This lug carries a 20 mm pivot pin on the fork tower of a pallet truck. One pair holds the eye of the lift cylinder. Two more lugs each hold one end of a guide link's pin, with far less load.

Measured from the pin's axis, the tower's upright plate is 40 mm behind. At the cylinder, the tower's top plate lies 27 mm above. The truck's fixed frame stands 46 mm in front, and the tower slides up and down past it, so at least 25 mm must stay open there for fingers.

The cylinder pushes up with at most 18.3 kN, shared by its two lugs. The pins in a row must line up once the tower is complete. We need 1,200 a year, all alike if possible.

One flat shape serves all four places, so I make it from 10 mm S355 plate, laser-cut and welded in. The pin hole is reamed to 20 only after welding, because the heat would pull separately finished holes out of line.

The front edge is 20 ahead of the pin, which leaves 26 to the fixed frame. The top edge is 27 above the pin and meets the top plate at the cylinder. The lower edge slopes from 26 below the pin at the front to 50 below at the tower, so the weld on the tower plate is 77 long.

Each cylinder lug takes 9.15 kN. That is 9,150/(10 × 20) = 46 MPa under the pin. Bending at the tower plate is 9,150 × 40/9,880 = 37 MPa, even if the top plate gives no help.

The model, in build123d:

```python
"""Tower lug."""

from build123d import *

PLATE_T = 10
ROCKER = (60, 104)
FINGER_GAP = 26
PIN_D = 20
TOWER_FACE = 100
SPINE_D = 14
LUG_DROP = 27


def outline(points, plane=Plane.XY):
    """A polygon; a third number rounds that corner."""
    with BuildSketch(plane) as sketch:
        with BuildLine():
            Polyline([p[:2] for p in points], close=True)
        make_face()
        for u, v, r in (p for p in points if len(p) == 3):
            fillet(sketch.vertices().sort_by_distance((u, v, 0))[0], r)
    return sketch.sketch


def upright_plate(points, thickness, *holes):
    """A plate in the y-z plane with holes as ((y, z), diameter)."""
    with BuildPart() as part:
        extrude(outline(points, Plane.YZ), thickness / 2, both=True)
        for at, d in holes:
            with Locations(Plane.YZ * Pos(at)):
                Hole(d / 2)
    return part.part


back, front = TOWER_FACE - ROCKER[0], SPINE_D + FINGER_GAP - ROCKER[0]

result = upright_plate([(front, -26, 20), (back, -50), (back, LUG_DROP), (front, LUG_DROP)], PLATE_T, ((0, 0), PIN_D))
```
